At the tail of a paper-waste conveyor, offcuts could fall out between the hopper's end wall and the belt coming up round the tail roller. This seal must close that opening, yet let cleats 15 mm high and 350 wide through, about one a second. Datum is the roller's axis for x (positive away from the hopper) and the belt's top for height. From there the take-up slides the roller up to 20 mm toward −x, to fit a belt, and 15 mm toward +x, to tighten it; the end wall stays. The belt's outside turns at a radius of 27 mm about that axis and then runs toward −x at 0.4 m/s. The end wall's underside falls at 20° toward −x, to a lip at x 16, 22 mm high; it bears three M4 studs with 5.5 mm collars at x 39, at mid-width and 160 mm to either side. A steel clamp strip, 376 x 20 x 1.5 mm, and M4 nuts hold the flap on them. The trough is 380 mm wide at its foot, 6 mm above the belt; from there its sides slope out at 25°, to 449 mm apart under the lip, and they end at x 16. One per machine, 150 a year, in dry paper dust.

Every cleat bends the flap, many thousands of times a day, so it is thermoplastic polyurethane rubber, 2 mm thick: soft enough to lift and hard to wear out. It is cut from sheet and bent hot over a form, which cast polyurethane would not hold, because a flat piece of the same length would end 13 mm above the belt.

The upper part lies against the end wall's underside for about 23 mm, with three 6 mm holes that pass over the stud collars. Then it turns down by 35° round an 8 mm radius, which spares the rubber a sharp crease. The free part is 32 mm long from the bend's corner and slopes at 55°, and its edge just touches the belt about 9 mm from the roller's axis. With the roller 15 mm further out, the belt bends the edge up by 2 mm. With the roller further in, the edge comes off the belt, by 2 mm at 5 and by 5 mm at 10, so a belt that is already tight there is too short for this seal.

It points the way the belt runs, so a cleat coming up round the roller pushes it up and slips under it; pointing the other way, it would be caught and folded back. Over its lowest 11 mm it is 376 mm wide, which leaves 2 mm to each side of the trough's foot and covers the cleats' full width. But the trough widens upward, and a flap of that width throughout would leave a three-cornered opening, 35 mm wide and 16 mm high, in each corner under the lip, where offcuts would fall out. So from there up the flap widens with the trough's sides, about 2 mm clear of them. A cleat lifts it to where they stand further apart, so it doesn't catch.

From 10 mm below the bend's corner upward it is 460 mm wide, and laps 5 to 16 mm behind the ends of the sides. This part stays behind them when a cleat lifts the flap. The corners of the outline between the two widths are rounded by 3 mm, so that the rubber doesn't tear from them. The flap stands out 42 mm past each end of the clamp strip, where the bend, which runs its whole width, keeps it from drooping. A slit 2 to 6 mm wide stays along the end of each side, and a narrow strip of paper can still slip out there.

CAD program (build123d, mm):

```python
"""Tail flap. Trails on the belt under the end wall's lip, and is lifted by each cleat.

The roller's axis lies at x = 900, and the belt's top at z = 92.
"""

from math import cos, radians, sin, tan
from build123d import *

STUD_HOLE = 6
SHEET = 1.5  # the end wall's thickness
WALL_Y = 276
THROAT_Y = 190
LIP_Z, HOPPER_PITCH = 98, 25
RIM_Z = LIP_Z + (WALL_Y - THROAT_Y) * tan(radians(HOPPER_PITCH))
END_X = 978
END_PITCH = 20
FLAP_W, FLAP_T, FLAP_R, FLAP_PITCH, FLAP_L = 376, 2, 8, 55, 32
FLAP_TOP_W, FLAP_ROUND = 460, 3
FLAP_LAP, FLAP_FOOT = 10, 21  # down from the bend's corner: it laps behind the ends of the trough's sides, then narrows with them
FLAP_GRIP = (30, 56)  # down the end wall's slope, from and to
STUD_Y = (-160, 0, 160)
STUD_DOWN = 42


def setback(angle, t=SHEET, r=SHEET):
    """From the outside corner of a fold to where its radius starts."""
    return (r + t) * tan(radians(angle / 2))


def cross_face(x, z, heading):
    """The outside face of a flange that runs along y and starts at the corner x, z."""
    return Plane((x, 0, z), (0, -1, 0), (-sin(radians(heading)), 0, cos(radians(heading))))


def flange(face, outline, t=SHEET):
    with BuildSketch(face) as blank:
        Polygon(*outline, align=None)
    extrude(blank.sketch, t, dir=face.z_dir)


def fold(face, at, ends, angle, t=SHEET, r=SHEET):
    """The bend that carries on from a flange's edge."""
    edge = Plane(face.from_local_coords((sum(ends) / 2, at, t / 2)), face.x_dir, face.y_dir)
    with BuildSketch(edge) as section:
        Rectangle(ends[1] - ends[0], t)
    revolve(section.sketch, Axis(face.from_local_coords((0, at, r + t)), face.x_dir), angle)


def drill(face, points, d, depth=SHEET):
    """Holes from a plane along its normal, or against it if the depth is negative."""
    with BuildSketch(face) as holes:
        with Locations(*points):
            Circle(d / 2)
    extrude(holes.sketch, depth, dir=face.z_dir, mode=Mode.SUBTRACT)


END_FACE = cross_face(END_X, RIM_Z, 180 + END_PITCH)
FLAP_SEAT = END_FACE.offset(SHEET)
FLAP_FOLD = FLAP_SEAT.from_local_coords((0, FLAP_GRIP[1]))
FLAP_FACE = cross_face(FLAP_FOLD.X, FLAP_FOLD.Z, 180 + FLAP_PITCH)

angle, half, wide, (top, corner) = FLAP_PITCH - END_PITCH, FLAP_W / 2, FLAP_TOP_W / 2, FLAP_GRIP
back = setback(angle, FLAP_T, FLAP_R)
side = half + (FLAP_FOOT - FLAP_LAP) * sin(radians(FLAP_PITCH)) / tan(radians(HOPPER_PITCH))  # keeps to the slope of the trough's sides
edge = [(wide, back), (wide, FLAP_LAP), (side, FLAP_LAP), (half, FLAP_FOOT), (half, FLAP_L)]
with BuildPart() as flap:
    flange(FLAP_SEAT, [(-wide, top), (wide, top), (wide, corner - back), (-wide, corner - back)], FLAP_T)
    fold(FLAP_SEAT, corner - back, (-wide, wide), angle, FLAP_T, FLAP_R)
    with BuildSketch(FLAP_FACE) as outline:
        Polygon(*((-y, down) for y, down in edge), *reversed(edge), align=None)
        fillet(outline.vertices().sort_by(Axis.Y)[2:-2], FLAP_ROUND)
    extrude(amount=FLAP_T)
    drill(FLAP_SEAT, [(y, STUD_DOWN) for y in STUD_Y], STUD_HOLE, FLAP_T)

result = flap.part
```
